A robot hand's palm frame has two decks, 53.5 mm apart. At the wrist, one part must join them and carry the whole hand on the arm's adapter.

Requirements, measured from the adapter's axis, midway between the decks:
- The adapter has a spigot of 15.97 mm diameter, 3 mm long, and M3 screws at ±8 mm across the palm's depth and ±22.5 mm toward the decks. They reach 4.5 mm past its face.
- Each deck has two M2 countersunk screws at ±13 mm across the depth.
- The outgoing leads are squeezed by a clamp 26 mm long, with two M2 screws 21 mm apart. It needs a counterface 34 mm from the axis, toward the back of the hand, centred 2.5 mm below the axis.
- Load: 0.3 kg held 166 mm ahead gives 0.5 N m. Allow 1 N m more for the hand's own weight.
- Mass counts, as the arm carries it.
- Three a year.

Everything here lies in one plane, so a 4 mm plate does the job, milled from the wrist side in 7075-T6. Its edges are then tapped in a jig.

A 16 mm bore with a lead-in takes the spigot and centres the hand; the screws only hold. Four M3 threads go right through the plate. If 1.5 N m acts across the closer rows, 16 mm apart, each screw of a pair carries 1.5 / 0.016 / 2 = 47 N, which 4 mm of thread bears easily.

The deck screws enter the top and bottom edges, in M2 threads 5.6 mm deep at the middle of the thickness.

For the clamp, an ear 26 mm high reaches out to 34 mm on one side. The leads are squeezed against its edge, so a pull ends in the frame. Five windows take out weight and leave at least 2 mm round the bore.

The model, in build123d:

```python
"""Wrist wall. Lies flat: x across the palm's depth, y up the palm, z toward the fingers."""

import math
from build123d import *

def polar(radius, angle, centre=(0, 0)):
    return (centre[0] + radius * math.cos(math.radians(angle)), centre[1] + radius * math.sin(math.radians(angle)))


def heading(a, b):
    return math.degrees(math.atan2(b[1] - a[1], b[0] - a[0]))


LEAD = 0.3  # lead-in chamfer
CORNER = 2.1  # inside corners, for a 4 mm cutter
PITCH = {1.6: 0.35, 2: 0.4, 2.5: 0.45, 3: 0.5, 4: 0.7}
DECK_T, LOWER_DECK_Z, UPPER_DECK_Z = 3, 7, 63.5
ROOM_Z = LOWER_DECK_Z + DECK_T
ROOM_H = UPPER_DECK_Z - ROOM_Z
WALL_X, WALL_T, WALL_Y, WALL_W = -75, 4, -22, 37
WALL_SCREWS = [(WALL_X + WALL_T / 2, WALL_Y + side * 13) for side in (-1, 1)]
CLAMP_X = 34
CLAMP_Y = -2.5
CLAMP_L = 26
CLAMP_SPAN = 21
WALL_WINDOWS = [(0, side * 14.5, 31, 8.4) for side in (-1, 1)] + [(side * 13.2, 0, 4.6, 15) for side in (-1, 1)] + [(23.5, CLAMP_Y, 10, 19)]  # middle, width and height
WRIST_SPIGOT = 16
WRIST_SCREWS = [(a * 8, b * 22.5) for a, b in ((1, 1), (-1, 1), (-1, -1), (1, -1))]


def outward(a, b):
    """The heading of the normal on the tangent from one circle (x, y, r) to the next."""
    return heading(a, b) - math.degrees(math.acos((a[2] - b[2]) / math.dist(a[:2], b[:2])))


def wrap(*circles):
    """The outline round circles (x, y, r), taken anticlockwise; r = 0 is a corner, r < 0 a hollow."""
    normals = [outward(a, b) for a, b in zip(circles, circles[1:] + circles[:1])]
    with BuildSketch() as sketch:
        with BuildLine():
            for k, here in enumerate(circles):
                after, r = circles[(k + 1) % len(circles)], here[2]
                if r:
                    turn = (normals[k] - normals[k - 1]) % 360 - (360 if r < 0 else 0)
                    ThreePointArc(*(polar(r, normals[k - 1] + turn * part, here) for part in (0, 0.5, 1)))
                Line(polar(r, normals[k], here), polar(after[2], normals[k], after))
        make_face()
    return sketch.sketch


def rounded(*corners):
    """A polygon (x, y, r), taken anticlockwise, with a radius at each corner."""
    circles = []
    for k, corner in enumerate(corners):
        way_in = heading(corners[k - 1], corner)
        turn = (heading(corner, corners[(k + 1) % len(corners)]) - way_in + 180) % 360 - 180
        r = math.copysign(corner[2], turn)
        circles.append((*polar(r / math.cos(math.radians(turn / 2)), way_in + turn / 2 + 90, corner), r))
    return wrap(*circles)


def box(x0, y0, x1, y1, r=0):
    return rounded((x0, y0, r), (x1, y0, r), (x1, y1, r), (x0, y1, r))


def pad(sketch, start, end, plane=Plane.XY, mode=Mode.ADD):
    extrude(plane.offset(start) * sketch, end - start, dir=plane.z_dir, mode=mode)


def pocket(sketch, start, end, plane=Plane.XY):
    pad(sketch, start, end, plane, Mode.SUBTRACT)


def profile(*points):
    """Half a section (diameter, z), to be revolved about z."""
    with BuildSketch(Plane.XZ) as sketch:
        Polygon(*[(d / 2, z) for d, z in points], align=None)
    return sketch.sketch


def hole(d, at, depth, way=(0, 0, -1), lead=0.0, core=None):
    """A hole from the point at; lead chamfers its mouth, and core is the (diameter, depth) of the pilot below a thread."""
    mouth = [(d + 2 * lead, 0), (d, lead)] if lead else [(d, 0)]
    floor = [(core[0], depth), core, (0, core[1])] if core else [(0, depth)]
    plane = Plane(origin=at, z_dir=way)
    revolve(plane.location * profile((0, 0), *mouth, (d, depth), *floor), Axis(at, way), mode=Mode.SUBTRACT)


def tapped(d, at, depth, way=(0, 0, -1)):
    hole(d, at, depth, way, core=(d - PITCH[d], depth + 2 * PITCH[d]))


x, y, low, top = WALL_W / 2, ROOM_H / 2, CLAMP_Y - CLAMP_L / 2, CLAMP_Y + CLAMP_L / 2
with BuildPart() as part:
    pad(rounded((-x, -y, 0), (x, -y, 0), (x, low, CORNER), (CLAMP_X, low, 0), (CLAMP_X, top, 0), (x, top, CORNER), (x, y, 0), (-x, y, 0)), 0, WALL_T)
    hole(WRIST_SPIGOT, (0, 0, 0), WALL_T, (0, 0, 1), LEAD)
    for xy in WRIST_SCREWS:
        hole(3, (*xy, 0), WALL_T, (0, 0, 1))
    for u, v, w, h in WALL_WINDOWS:
        pocket(Pos(u, v) * box(-w / 2, -h / 2, w / 2, h / 2, CORNER), 0, WALL_T)
    for side in (-1, 1):
        tapped(2, (CLAMP_X, CLAMP_Y + side * CLAMP_SPAN / 2, WALL_T / 2), 4, (-1, 0, 0))
        for _, across in WALL_SCREWS:
            tapped(2, (across - WALL_Y, side * y, WALL_T / 2), 5.6, (0, -side, 0))

result = part.part
```
